Two short shafts in a robot's wrist each run in a pair of 6901 ball bearings, 12 x 24 x 6 mm. This part keeps the inner rings of a pair apart.
- Shaft: 12 mm, turning at up to 4,800 rpm.
- Distance between the facing ends of the bearings: 18 mm.
- Inner rings: 15.8 mm across at the shoulder.
- The housing between the bearings is 21 mm across and stands still.
- An M4 screw at the shaft's end clamps the whole stack with about 3 kN, which passes through this part.
- It must not touch the bearings' seals or outer rings.
- 800 a year.

The clamp force has to go from one inner ring to the other and nowhere else. A plain turned ring of C45 does that, 18 mm long with square ends.

The outside is 15.5 mm, just under the inner rings' shoulder, so it can't rub on a seal. It leaves 2.75 mm to the standing housing. The bore is 12.1 mm: the sleeve slides over the ground shaft without scraping it, and the bearings, not the sleeve, do the centring.

Edges are broken by 0.2 mm, which leaves about 56 mm² on each end. At 3 kN that is about 53 MPa, low for C45, so it needs no hardening. The pieces are tumbled to take off burrs that would tilt a ring.

The part in CadQuery (millimetres):

```python
"""Bearing sleeve."""

import cadquery as cq

SHAFT_BEARINGS = (30, 54)
SLEEVE_D = 15.5  # bears on the inner rings only
BEARING = {"6901": (12, 24, 6)}

SHAFT_D = BEARING["6901"][0]
SLEEVE_AT = SHAFT_BEARINGS[0] + BEARING["6901"][2]

result = (
    cq.Workplane("XY")
    .circle(SLEEVE_D / 2)
    .circle((SHAFT_D + 0.1) / 2)
    .extrude(SHAFT_BEARINGS[1] - SLEEVE_AT)
    .edges("%CIRCLE")
    .chamfer(0.2)
)
```
